Frame for a 60 mm axial fan, 200,000 a year. z = 0 is the outlet face, on the fan's axis.

Outline 60 x 60 x 38 mm, with 4.5 mm holes on a 50 mm square. Outside a 60 mm circle the corners must stay free from z = 5 to 34.5, for fingers and a latch.

It holds a bearing tube, 11 mm in diameter, starting at z = 2.5, and so carries the whole motor. A 29 mm circuit board with an 11.2 mm bore rests at z = 9 and must not turn; it has a 1.4 mm hole 7.2 mm from the axis, at 300 degrees. Four 1.1 mm leads leave it in a straight row at 2.2 mm pitch, 12.2 mm from the axis, and go out at 210 degrees, secured against a pull. A retaining ring is pushed on sideways at z = 1.9 to 2.5, and a 24 mm label then closes the opening.

The rotor has a 34 mm hub from z = 12 and blades to 27.6 mm radius, from z = 11.5 to 36.5, at 13,000 rpm. Air leaves it swirling. V-0, up to 45 °C.

The tip gap decides performance, so the frame must be stiff and stay true when warm: PBT-GF30 V0, injection moulded over the bearing tube and gated at the motor seat.

Two square flanges, 3 mm thick at the middle, are joined by a duct of 29.5 mm outer radius. Two side slides form this waist and leave the corners free. The bore is 28.2 mm in radius at z = 3 and widens by 0.5 degree for draft, giving a tip gap of 0.7 to 0.9 mm up to the inlet flare.

The motor seat, 34 mm across, continues the hub. Six vanes 1.3 mm thick carry it and curve through 55 degrees to meet the swirl. The seventh strut is 7 mm wide and holds the leads in a 5 mm channel, where a finger pinches them. A tower round the tube supports the board, and a dowel keys it. A 20 mm dish gives room to push on the retaining ring.

Under the vanes' overhang the outlet half of the mould reaches up to z = 8.7. The inlet half's draft would leave undercuts there of 0.1 mm on the seat and 0.05 mm on the bore, so from z = 3 up to the underside of each vane both have 0.5 degree of draft the other way. The edges of these lands lean by 3.6 degrees, so that the mould's halves close there without rubbing. The lands end below the blades and leave the tip gap as it is.

CAD program (CadQuery, mm):

```python
"""Fan frame."""

import math
import cadquery as cq

DRAFT = 0.5
GAP = 0.1
FAN_W, FAN_H, FAN_CORNER, HOLE_PITCH, HOLE_D, FLANGE = 60, 38, 4, 50, 4.5, 3
DUCT_R, BORE_R, FLARE_R, FLARE_H, MOUTH_R = 29.5, 28.2, 32, 2.5, 29.1
SEAT_R, SEAT_FLOOR, SEAT_WALL, SEAT_H, TOWER_R, CLIP_ROOM_R = 17, 2, 1.5, 10.5, 8, 10
STRUTS, STRUT_T, STRUT_SKEW, VANE_R, VANE_TURN = 7, 1.3, 8, 7, 55
LEAD_ANGLE = 210
LEAD_D = 1.1
PAD_R = 12.2
PAD_PITCH = 2.2
LEAD_W = 5
LEAD_WALL = 1
KEEPER_R = 23
KEEPER_L = 3
KEEPER_T = 1
LABEL_D, LABEL_T = 24, 0.2
TUBE_Z = 2.5
TUBE_D = 11
BOARD_Z = 9
BOARD_T = 1
DOWEL, DOWEL_D = (0, 7.2), 1.2  # on the frame's tower, it turns the board's pads to their window
SLOPE = math.tan(math.radians(DRAFT))


def span(x0, x1, y0, y1, height):
    """A block between its limits, turned to the leads."""
    return (
        cq.Workplane("XY")
        .box(x1 - x0, y1 - y0, height, centered=False)
        .translate((x0, y0, 0))
        .rotate((0, 0, 0), (0, 0, 1), LEAD_ANGLE)
    )


def turned(points):
    """A solid about Z from (radius, height) points."""
    return cq.Workplane("XZ").polyline(points).close().revolve(360, (0, 0, 0), (0, 1, 0))


def ring(bore, outside, z0, z1):
    return turned([(bore / 2, z0), (outside / 2, z0), (outside / 2, z1), (bore / 2, z1)])


def waist(reach):
    """The room between the frame's flanges, drafted toward both sides."""
    z = FLANGE - reach * SLOPE
    return (
        cq.Workplane("XZ")
        .polyline([(-reach, z), (0, FLANGE), (reach, z), (reach, FAN_H - z), (0, FAN_H - FLANGE), (-reach, FAN_H - z)])
        .close()
        .extrude(reach, both=True)
        .cut(cq.Workplane("XY").circle(DUCT_R).extrude(FAN_H))
    )


def keeper():
    """The finger across the lead channel, which pinches the leads against a pull; they are pushed in one by one past its tip."""
    return span(KEEPER_R - KEEPER_L / 2, KEEPER_R + KEEPER_L / 2, -LEAD_W / 2, LEAD_W / 2 - LEAD_D + GAP, KEEPER_T)


def vanes():
    """Six skewed guide vanes, which curve into the swirl."""
    half, turn = STRUT_T / 2, math.radians(VANE_TURN)

    def tip(radius):
        return (-VANE_R + radius * math.cos(turn), FLANGE + radius * math.sin(turn))

    vane = (
        cq.Workplane("YZ", origin=(0, STRUT_SKEW, 0))
        .moveTo(-half, 0)
        .lineTo(half, 0)
        .lineTo(half, FLANGE)
        .tangentArcPoint(tip(VANE_R + half), relative=False)
        .tangentArcPoint(tip(VANE_R - half), relative=False)
        .tangentArcPoint((-half, FLANGE), relative=False)
        .close()
        .extrude(FAN_W)
        .intersect(ring(2 * SEAT_R - SEAT_WALL, DUCT_R + MOUTH_R, 0, SEAT_H))
    )
    return [vane.rotate((0, 0, 0), (0, 0, 1), LEAD_ANGLE + i * 360 / STRUTS) for i in range(1, STRUTS)]


def lands():
    """The seat and the bore under the vanes' overhang, drafted for the outlet half of the mould, which forms them there."""
    turn, draft = math.radians(VANE_TURN), (SEAT_H - FLANGE) * SLOPE
    x, z = VANE_R * (math.cos(turn) - 1), FLANGE + VANE_R * math.sin(turn)  # the middle of the vane's tip
    under = (  # its top runs inside the vane, and its free side leans for the mould's halves to close on
        cq.Workplane("YZ", origin=(0, STRUT_SKEW, 0))
        .polyline([(0, 0), (0, FLANGE + 2), (x, z), (x - STRUT_T / 2 - GAP, z), (x - STRUT_T, 0)])
        .close()
        .extrude(FAN_W)
    )
    seat = turned([(SEAT_R - 1, FLANGE), (SEAT_R, FLANGE), (SEAT_R + draft, SEAT_H), (SEAT_R - 1, SEAT_H)])
    bore = turned([(BORE_R, FLANGE), (MOUTH_R, FLANGE), (MOUTH_R, SEAT_H), (BORE_R - draft, SEAT_H)])
    return [
        under.intersect(wall).rotate((0, 0, 0), (0, 0, 1), LEAD_ANGLE + i * 360 / STRUTS)
        for wall in (seat, bore)
        for i in range(1, STRUTS)
    ]


def make_frame():
    throat, rise = FAN_H - FLARE_H, (SEAT_H - FLANGE) * SLOPE * 2
    duct = turned(
        [(0, 0), (MOUTH_R, 0), (BORE_R, FLANGE), (BORE_R + (throat - FLANGE) * SLOPE, throat), (FLARE_R, FAN_H), (0, FAN_H)]
    ).intersect(
        cq.Workplane("XY").box(2 * MOUTH_R + GAP, 2 * MOUTH_R + GAP, FAN_H, centered=(True, True, False))
    )
    part = (
        cq.Workplane("XY")
        .rect(FAN_W, FAN_W)
        .extrude(FAN_H)
        .edges("|Z")
        .fillet(FAN_CORNER)
        .faces(">Z")
        .workplane(origin=(0, 0, FAN_H))
        .rarray(HOLE_PITCH, HOLE_PITCH, 2, 2)
        .hole(HOLE_D)
        .cut(waist(FAN_W))
        .cut(duct)
    )

    # Motor seat, with its tower round the bearing tube, and a dish in which the retaining ring's applicator works
    label, inner, dish, roof = LABEL_D / 2 + GAP, SEAT_R - SEAT_WALL, CLIP_ROOM_R + 1.2, TUBE_Z + SEAT_WALL
    part = part.union(
        turned([(CLIP_ROOM_R, LABEL_T), (label, LABEL_T), (label, 0), (SEAT_R, 0), (SEAT_R, FLANGE), (SEAT_R - rise, SEAT_H),
                (inner + rise, SEAT_H), (inner, SEAT_FLOOR), (dish, SEAT_FLOOR), (dish - rise, roof), (TOWER_R, roof),
                (TOWER_R - GAP, BOARD_Z), (TUBE_D / 2, BOARD_Z), (TUBE_D / 2, TUBE_Z), (CLIP_ROOM_R - GAP, TUBE_Z)])
    )
    dowel = cq.Solid.makeCone(DOWEL_D / 2, DOWEL_D / 2 - GAP / 2, BOARD_T - GAP, cq.Vector(*DOWEL, BOARD_Z))
    part = part.union(cq.Workplane(obj=dowel).rotate((0, 0, 0), (0, 0, 1), LEAD_ANGLE))

    # Guide vanes with the lands under them, and a wide strut for the leads
    for piece in vanes() + lands():
        part = part.union(piece)
    part = part.union(span(SEAT_R - 1, MOUTH_R, -LEAD_W / 2 - LEAD_WALL, LEAD_W / 2 + LEAD_WALL, FLANGE))

    # Lead channel, with a window under the pads, one over the keeper and a notch in the flange
    return (
        part.cut(span(PAD_R, FAN_W, -LEAD_W / 2, LEAD_W / 2, SEAT_FLOOR))
        .cut(span(PAD_R - 0.9, inner - 1, -2 * PAD_PITCH, 2 * PAD_PITCH, FLANGE))
        .cut(span(KEEPER_R - KEEPER_L / 2 - LEAD_D, KEEPER_R + KEEPER_L / 2 + LEAD_D, -LEAD_W / 2, LEAD_W / 2, FLANGE))
        .cut(span(DUCT_R + GAP, FAN_W, -LEAD_W / 2, LEAD_W / 2, FLANGE))
        .union(keeper())
    )


result = make_frame()
```
